A drone's foam wing comes apart for transport. Each side of each joint needs a hard end face that protects the foam and holds the joint's tubes in line. One design should serve all four places.

Datum: x forward, z up from the floor.

- Outline: the wing section there, chord 275 mm, nose at x 104, underside at z 127.
- Main carbon tube, 16 mm, glued in at x 8, z 138.
- Rear tube, 7.8 mm, sliding at x -62, z 135.
- An electrical connector at x -29, z 138: body 32 x 10 mm, with rounded ears 48 x 8 mm and 1.5 mm thick that lie within the rib. It must float 0.5 mm each way.
- A locking tongue, 16 x 3 mm, centred on x 30, z 133.9, with 0.5 mm of play all round.
- Shear across the joint: 122 N ultimate.
- Joined and parted for every hire.
- 1,200 a year.

Repeated joining would wear bare foam, so the face is plywood, laser-cut to the wing's section. At 2 mm it is thicker than the connector's ears, which therefore stay behind the joint. If the main tube's 122 N all went through one rib, the bearing pressure would be 122 / (16 x 2) = 3.8 MPa.

The main hole is 16.1 mm for glue and the rear one 8.0 mm for sliding. The connector's opening follows body and ears with 0.6 mm of room, slightly more than its float, so the rib never loads the contacts. About 4 mm of wood remains between this opening and each tube hole.

The tongue's slot is 17 x 4 mm. All openings go straight through, so the same part can face either way. The rib ends 6 mm short of the trailing edge, where the section is thinnest.

CAD program (FreeCAD, mm):

```python
"""Root rib, drawn lying flat: x is the brief's x, y is the brief's z (height above the floor), and z runs through the thickness."""

import FreeCAD as App
import Part
from FreeCAD import Vector

GLUE = 0.1
WING_Z = 127  # underside
LEAD_X = 104
RIB_T = 2
ROOT_CHORD = 275
THICK, NOSE_RISE, FLAT_FROM = 0.11, 0.04, 0.15  # thickness, the nose's height and the start of the flat are parts of the chord
TRAIL_T = 3.2  # trailing edges of wing and tail, blunt enough for the foam to fill
CROWN = [(0.008, 0.12), (0.03, 0.29), (0.07, 0.5), (0.13, 0.71), (0.21, 0.88), (0.31, 0.98), (0.42, 1), (0.55, 0.9), (0.7, 0.68), (0.85, 0.37)]
CHIN = [(0.05, 0.28), (0.22, 0.6), (0.56, 0.9), (1, 1)]
LOCK_X = 30
RIB_SHORT = 6
MAIN, REAR = (8, 16), (-62, 10)  # x and diameter of the spars
TUBE_WALL = 1
LID_T = 3
LID_Z = WING_Z + LID_T
PLUG_X = -29
PLUG_Z = 138
PLUG = (32, 10)
PLUG_EARS = (48, 8)
PLUG_FLOAT = 0.5
TONGUE_W = 16
TONGUE_T = 3.04
NUT_PLATE_T = 1.9
LOCK_PLAY = 0.5
TONGUE_Z = LID_Z + LOCK_PLAY + NUT_PLATE_T


def curve(points, start, end):
    """Poles of a cubic spline through points at even steps, leaving and arriving in the given directions."""
    first = Vector(start).normalize() * (points[1] - points[0]).Length
    last = Vector(end).normalize() * (points[-1] - points[-2]).Length
    # The slopes at the points make the curvature continuous
    factors, slopes = [0], [first]
    for i in range(1, len(points) - 1):
        factor = 1 / (4 - factors[-1])
        slopes.append(((points[i + 1] - points[i - 1]) * 3 - slopes[-1]) * factor)
        factors.append(factor)
    slopes.append(last)
    for i in range(len(points) - 2, 0, -1):
        slopes[i] = slopes[i] - slopes[i + 1] * factors[i]
    poles = [points[0]]
    for i in range(len(points) - 1):
        poles += [points[i] + slopes[i] / 3, points[i + 1] - slopes[i + 1] / 3]
    return poles + [points[-1]]


def chord_z(x):
    """Height of the wing's chord plane, where its moulds part."""
    return WING_Z + TRAIL_T / 2 + NOSE_RISE * (x - LEAD_X + ROOT_CHORD)


def wing_section():
    """The wing's section at the root."""
    hump = THICK * ROOT_CHORD - TRAIL_T - 0.63 * NOSE_RISE * ROOT_CHORD

    def point(u, over):
        x = LEAD_X - ROOT_CHORD * u
        return Vector(x, chord_z(x) + over, 0)

    def under(u, part):
        return point(u, (WING_Z - chord_z(LEAD_X - ROOT_CHORD * u)) * part)

    nose, top, bottom = point(0, 0), point(1, TRAIL_T / 2), point(1, -TRAIL_T / 2)
    crown = [nose, *(point(u, (hump + TRAIL_T / 2 * min(4 * u, 1)) * h + TRAIL_T / 2 * u * (1 - h)) for u, h in CROWN), top]
    chin = [nose, *(under(FLAT_FROM * u, h) for u, h in CHIN)]

    # One smooth curve from the flat, round the nose and over the crown
    over = curve(crown, Vector(0, 1, 0), top - crown[-2])
    below = curve(chin, Vector(0, -1, 0), bottom - chin[-1])
    step = (below[1] - nose).Length / (over[1] - nose).Length
    knots = [-step * i for i in range(len(chin) - 1, 0, -1)] + [float(i) for i in range(len(crown))]
    mults = [4] + [2] * (len(knots) - 2) + [4]
    skin = Part.BSplineCurve()
    skin.buildFromPolesMultsKnots(below[:0:-1] + over[1:], mults, knots, False, 3)
    return Part.Wire([skin.toShape(), Part.makeLine(top, bottom), Part.makeLine(bottom, chin[-1])])


def spar_z(spar):
    return LID_Z + spar[1] / 2


def bore(spar):
    return spar[1] - 2 * TUBE_WALL


def centre_way(spar):
    """Diameter of the rib's hole for a tube: the main tube is glued in, and the rear one slides."""
    return spar[1] + GLUE if spar is MAIN else bore(spar)


def block(x, y, width, height):
    """A block through the rib, centred on x and y."""
    return Part.makeBox(width, height, RIB_T, Vector(x - width / 2, y - height / 2, 0))


def plug_hole(ears, play):
    """The wing connector's body and its ears, with play all round."""
    body = block(PLUG_X, PLUG_Z, PLUG[0] + 2 * play, PLUG[1] + 2 * play)
    r = ears[1] / 2 + play
    end = ears[0] / 2 + play
    left, right = PLUG_X - end + r, PLUG_X + end - r
    low, high = PLUG_Z - r, PLUG_Z + r
    slot = Part.Wire([
        Part.makeLine(Vector(left, low, 0), Vector(right, low, 0)),
        Part.Arc(Vector(right, low, 0), Vector(PLUG_X + end, PLUG_Z, 0), Vector(right, high, 0)).toShape(),
        Part.makeLine(Vector(right, high, 0), Vector(left, high, 0)),
        Part.Arc(Vector(left, high, 0), Vector(PLUG_X - end, PLUG_Z, 0), Vector(left, low, 0)).toShape(),
    ])
    return body.fuse(Part.Face(slot).extrude(Vector(0, 0, RIB_T))).removeSplitter()


rib = Part.Face(wing_section()).extrude(Vector(0, 0, RIB_T))
rib = rib.cut(block(LEAD_X - ROOT_CHORD, WING_Z, 2 * RIB_SHORT, 20))
for spar in (MAIN, REAR):
    rib = rib.cut(Part.makeCylinder(centre_way(spar) / 2, RIB_T, Vector(spar[0], spar_z(spar), 0)))
rib = rib.cut(plug_hole(PLUG_EARS, PLUG_FLOAT + GLUE))
rib = rib.cut(block(LOCK_X, TONGUE_Z + TONGUE_T / 2, TONGUE_W + 2 * LOCK_PLAY, TONGUE_T + 2 * LOCK_PLAY))

result = rib
Part.show(result)
```
